- Deck cover over the drive and electrics at one end of a platform vehicle. One fitter lifts it off alone: 25 kg at most.
- Datum: the vehicle's centre. It lies on a steel deck plate, 1,700 mm wide and reaching at least 1,375 mm out.
- It must cover openings that reach 745 mm to each side and from 441 to 1,316 mm outward. More than 1,169 mm out they reach only 450 mm to each side. A neighbouring cover ends 359 mm out.
- A cradle stands over the deck with only 8 mm between it and the cover. It reaches 360 mm outward, and 545 mm at one corner. The cover must slide out from under it, with its fasteners in reach.
- Carries only its own weight.
- 80 a year.

Area decides the material. The cover is 1,610 x 969 mm; in 3 mm steel it would weigh about 37 kg, too much for one person. In 5 mm aluminium 5052-H32 it weighs 21 kg. It is flat, so laser cutting, tapping and countersinking make all of it.

Only 8 mm lies above it, so nothing may stand more than 2 mm proud. Eight M6 screws are countersunk; their heads need 3.4 mm of the 5 mm. They sit 560 mm or more from the vehicle's centre, beyond the cradle's longest corner, so all can be undone with the cradle in place.

Fixed handles would catch under the cradle, so four M8 threads take screw-in T-grips, two toward each side for a balanced lift. A nut locked on each grip's stud lets it in only 5 mm; a longer end would catch on the deck plate as the cover slides out. The grips must come out again before the cradle turns. Slots for the hands would stand open over the drive: ISO 13857 asks 850 mm between a slot of 110 x 22 mm and moving parts, but springs and steering move less than 300 mm away. Behind a round hole of 8 mm it asks only 5 mm, and nothing moves within 40 mm of the cover's underside. The outer corners have a 30 mm radius. A 2 mm seam separates it from the neighbouring cover.

The part in FreeCAD (millimetres):

```python
"""End cover."""

import FreeCAD as App
import Part
from FreeCAD import Vector

SIDES = (-1, 1)  # left and right
CLEARANCE = {3: 3.4, 4: 4.5, 5: 5.5, 6: 6.6, 8: 9, 10: 11, 12: 13.5, 16: 17.5, 20: 22}  # screw holes, ISO 273 medium
SUNK_HEAD = 2.24  # head of an ISO 10642 screw, in diameters
SEAM = 1
COVER_T = 5
COVER_X, COVER_SEAM_Y, COVER_END_Y, COVER_R = 805, 360, 1330, 30
GRIP, GRIPS = 8, [(s * 410, y) for s in SIDES for y in (510, 1040)]  # M8 threads for removable T-grips, drawn at the major diameter; a hand can't pass them
END_COVER_SCREWS = [(s * x, y) for s in SIDES for x, y in ((775, 560), (775, 925), (775, 1290), (500, 1300))]  # beyond the cradle's longest corner


def sunk_holes(size, points):
    hole_r, head_r = CLEARANCE[size] / 2, SUNK_HEAD * size / 2
    sink = head_r - hole_r  # 90 degree countersink
    down = Vector(0, 0, -1)
    holes = []
    for x, y in points:
        head = Part.makeCone(head_r, hole_r, sink, Vector(x, y, 0), down)
        shank = Part.makeCylinder(hole_r, COVER_T, Vector(x, y, -sink), down)
        holes.append(head.fuse(shank))
    return holes


y0 = COVER_SEAM_Y + SEAM
cover = Part.makeBox(2 * COVER_X, COVER_END_Y - y0, COVER_T, Vector(-COVER_X, y0, -COVER_T))
corners = [e for e in cover.Edges
           if abs(e.CenterOfMass.y - COVER_END_Y) < 0.001 and abs(e.Length - COVER_T) < 0.001]
cover = cover.makeFillet(COVER_R, corners)

grip_holes = [Part.makeCylinder(GRIP / 2, COVER_T + 2, Vector(x, y, -COVER_T - 1)) for x, y in GRIPS]
cover = cover.cut(grip_holes + sunk_holes(6, END_COVER_SCREWS))

result = cover.removeSplitter()
Part.show(result)
```
